Where a bundle of four data cables enters a connector shell, it needs a bend relief that also closes the shell's rear. Take x toward the connector's tip and z up. The bundle, in a braided sleeve 12 across, is centred at z 3.2 up to x -28; there the jackets end, and the bare pairs narrow to 7.8 across, centred at z 4.4, by x -20.7. The shell's rear face is at x -18.5, with a round opening of 10 at z 4.4; behind it lies a chamber 14.2 wide and 10.2 high, x -17.3 to -15.2. A pull handle slides above, its underside at z 10.25 and its cheeks 15.6 apart. Underneath, stay as shallow as the bundle allows, since other ports may be near. Cable pull is taken elsewhere, and the bundle may bend to 46 mm radius. Yearly need: 100,000.

The relief must grip a woven sleeve and follow a bundle that narrows and shifts by 1.2 mm, so I mould it in place, in TPE. The mould parts on the upright middle plane.

A flange 13.6 x 10 and 1.8 thick is shut in the shell's chamber. A 9.9 mm neck joins it through the opening to a collar, which stands 1.2 behind the shell.

From x -23.5 to -50 the barrel covers the trunk, 22 mm of it over the full sleeve. It is 15 wide, which clears the handle's cheeks by 0.3 a side, and 13.6 high. That leaves 0.8 of wall above and below the bundle and 1.5 at the sides. The top stays 0.25 under the handle, and the underside comes to z -3.6. Going shallower would thin a wall that is already slight.

CAD program (FreeCAD, mm):

```python
"""QSFP boot."""

import FreeCAD as App
import Part
from FreeCAD import Vector

FIT = 0.05
TRUNK_D = 12
BRASS_T = 0.4
Q_AXIS = 4.4
Q_BOOT_END, Q_BARREL_X, Q_COLLAR_X, Q_BOOT_W, Q_BOOT_H, Q_BOOT_AXIS = -50, -23.5, -19.7, 15, 13.6, 3.2
Q_NECK_D, Q_FLANGE_X, Q_FLANGE_T, Q_FLANGE_W, JACKET_END = 10, -17.15, 1.8, 13.6, -28
FERRULE_BORE = 6.4
FOIL_T = 0.3
FERRULE_D, CRIMP_RING_X = FERRULE_BORE + 2 * BRASS_T, Q_FLANGE_X + Q_FLANGE_T
BUNDLE_D = FERRULE_D + 2 * FOIL_T

X_DIR = Vector(1, 0, 0)


def rod(x0, x1, d, z=0):
    return Part.makeCylinder(d / 2, x1 - x0, Vector(x0, 0, z), X_DIR)


def rounded_block(x0, x1, w, h, z, r):
    block = Part.makeBox(x1 - x0, w, h, Vector(x0, -w / 2, z - h / 2))
    edges = [e for e in block.Edges if abs(e.tangentAt(e.FirstParameter).x) > 0.99]
    return block.makeFillet(r, edges)


def qsfp_boot_bore():
    """The sleeved legs, and from the end of their jackets the bare pairs in their braids."""
    trunk = Part.makeCircle(TRUNK_D / 2, Vector(JACKET_END, 0, Q_BOOT_AXIS), X_DIR)
    bundle = Part.makeCircle(BUNDLE_D / 2, Vector(Q_COLLAR_X - 1, 0, Q_AXIS), X_DIR)
    funnel = Part.makeLoft([Part.Wire(trunk), Part.Wire(bundle)], True)
    return funnel.fuse(rod(Q_BOOT_END - 20, JACKET_END, TRUNK_D, Q_BOOT_AXIS)).fuse(
        rod(Q_COLLAR_X - 1, CRIMP_RING_X + 20, BUNDLE_D, Q_AXIS)
    )


y = (Q_BOOT_W - Q_BOOT_H) / 2
top, bottom = Q_BOOT_AXIS + Q_BOOT_H / 2, Q_BOOT_AXIS - Q_BOOT_H / 2
p1 = Vector(Q_BOOT_END, -y, bottom)
p2 = Vector(Q_BOOT_END, y, bottom)
p3 = Vector(Q_BOOT_END, y, top)
p4 = Vector(Q_BOOT_END, -y, top)
slot = Part.Wire([
    Part.LineSegment(p1, p2).toShape(),
    Part.Arc(p2, Vector(Q_BOOT_END, Q_BOOT_W / 2, Q_BOOT_AXIS), p3).toShape(),
    Part.LineSegment(p3, p4).toShape(),
    Part.Arc(p4, Vector(Q_BOOT_END, -Q_BOOT_W / 2, Q_BOOT_AXIS), p1).toShape(),
])
boot = Part.Face(slot).extrude(Vector(Q_BARREL_X - Q_BOOT_END, 0, 0))
collar = rounded_block(Q_BARREL_X, Q_COLLAR_X, Q_BOOT_W, Q_NECK_D + 1.6, Q_AXIS - 0.3, 2)
flange = rounded_block(Q_FLANGE_X, Q_FLANGE_X + Q_FLANGE_T, Q_FLANGE_W, Q_NECK_D, Q_AXIS, 1)
neck = rod(Q_COLLAR_X, Q_FLANGE_X, Q_NECK_D - 2 * FIT, Q_AXIS)

result = boot.fuse(collar).fuse(neck).fuse(flange).cut(qsfp_boot_bore()).removeSplitter()
Part.show(result)
```
